A robot lifts storage racks of 1,000 kg on this table, which turns with the rack. At worst the rack rests on two bearers 960 mm apart, with 7.1 kN on one. Below, the table sits on a slewing ring 368 mm across, with 24 M8 threads on a 346 mm circle and two 8 mm dowels opposite each other on the same circle, whose spacing may be 0.4 mm out. A fixed camera cover, 132 mm in diameter, rises into the table's middle. A switch 2.5 mm below the underside, 88 mm to the right and 223 mm ahead of the centre, must sense steel at the zero position. A 3 mm rubber pad covers the top; without it, 19.05 mm of height is free above the ring. The table must turn inside a 1,550 mm circle. 400 a year, and weight matters.

The bearers' spacing asks for a long table, and the weight for aluminium: 1,040 × 760 mm of 19.05 mm 6061-T6, laser-cut and finished on a router. It sweeps 1,233 mm.

A bearer puts up to 7.1 kN about 296 mm outside the ring: 2,100 N m, or 66 MPa averaged over the section there. The ring holds only the middle, so I allow about 100 MPa, still far below yield. The plate stays solid over the ring. Further out, sixteen pockets leave a 5 mm skin and ribs, and save 10.7 kg. The rim is stepped to 12.7 mm.

A 165 mm opening clears the camera cover by 16 mm. The 24 screws are countersunk, so the pad lies flat. One dowel has a round hole and the other a radial slot, which absorbs the spacing error. A countersunk hole in the underside takes a flush steel screw for the zero switch.

CAD program (CadQuery, mm):

```python
"""Deck.  Ahead is -y and right is -x; the underside is z = 0."""

import math
import cadquery as cq

DECK_L, DECK_W, DECK_CORNER, DECK_HOLE = 1040, 760, 70, 165
DECK_EDGE_T = 12.7
PAD_INSET = 1.5
DECK_T, DECK_REBATE, DECK_SKIN, DECK_POCKET = 19.05, 16, 5, (130, 136, 12)  # solid over the ring and ribbed further out
DECK_POCKETS = [(u * x, v * y) for x, y in ((285, 80), (285, 244), (285, 422), (80, 422)) for u in (-1, 1) for v in (-1, 1)]
RING_OUTER_BOLT_D = 346
RING_SLOT = 12
RING_SLOT_DEPTH = 11
HOME = (-88, -223)
CLEAR = {3: 3.4, 4: 4.5, 5: 5.5, 6: 6.6, 8: 9, 10: 11, 12: 13.5}
SINK = 2.24  # countersink of ISO 10642, in screw diameters
SLIP = 0.02


def polar(radius, angle):
    return radius * math.cos(math.radians(angle)), radius * math.sin(math.radians(angle))


def circle_of(diameter, count, start=0):
    return [polar(diameter / 2, start + 360 * k / count) for k in range(count)]


def top_at(z):
    return cq.Workplane("XY", origin=(0, 0, z))


def bottom_at(z):
    """A face that looks down; x stays, y is turned round."""
    return cq.Workplane(cq.Plane(origin=(0, 0, z), xDir=(1, 0, 0), normal=(0, 0, -1)))


DECK_SCREWS, DECK_DOWELS = circle_of(RING_OUTER_BOLT_D, 24, 7.5), circle_of(RING_OUTER_BOLT_D, 2)


def ring_slot(body, plane, at, angle=0):
    """Takes a dowel of the slewing ring: it clocks the ring, and leaves the distance to the other dowel free."""
    return (
        body.copyWorkplane(plane)
        .pushPoints([at])
        .slot2D(RING_SLOT, 8 + SLIP, angle)
        .cutBlind(-RING_SLOT_DEPTH)
    )


plate = (
    top_at(DECK_T - DECK_EDGE_T)
    .rect(DECK_W, DECK_L)
    .extrude(DECK_EDGE_T)
    .edges("|Z")
    .fillet(DECK_CORNER)
)
deck = (
    cq.Workplane("XY")
    .rect(DECK_W - 2 * DECK_REBATE, DECK_L - 2 * DECK_REBATE)
    .extrude(DECK_T - DECK_EDGE_T)
    .edges("|Z")
    .fillet(DECK_CORNER - DECK_REBATE)
    .union(plate)
    .copyWorkplane(top_at(DECK_T))
    .hole(DECK_HOLE)
    .faces(">Z")
    .edges()
    .chamfer(PAD_INSET)
)

pockets = (
    cq.Workplane("XY")
    .pushPoints(DECK_POCKETS)
    .rect(DECK_POCKET[0], DECK_POCKET[1])
    .extrude(DECK_T - DECK_SKIN)
    .edges("|Z")
    .fillet(DECK_POCKET[2])
)
deck = deck.cut(pockets)

deck = (
    deck.copyWorkplane(top_at(DECK_T))
    .pushPoints(DECK_SCREWS)
    .cskHole(CLEAR[8], 8 * SINK, 90)
    .pushPoints(DECK_DOWELS[1:])
    .hole(8 + SLIP)
)
deck = ring_slot(deck, bottom_at(0), DECK_DOWELS[0])

# for the steel screw that marks zero, which lies flush in the underside
deck = deck.copyWorkplane(bottom_at(0)).pushPoints([(HOME[0], -HOME[1])]).cskHole(8, 8 * SINK, 90)

result = deck
```
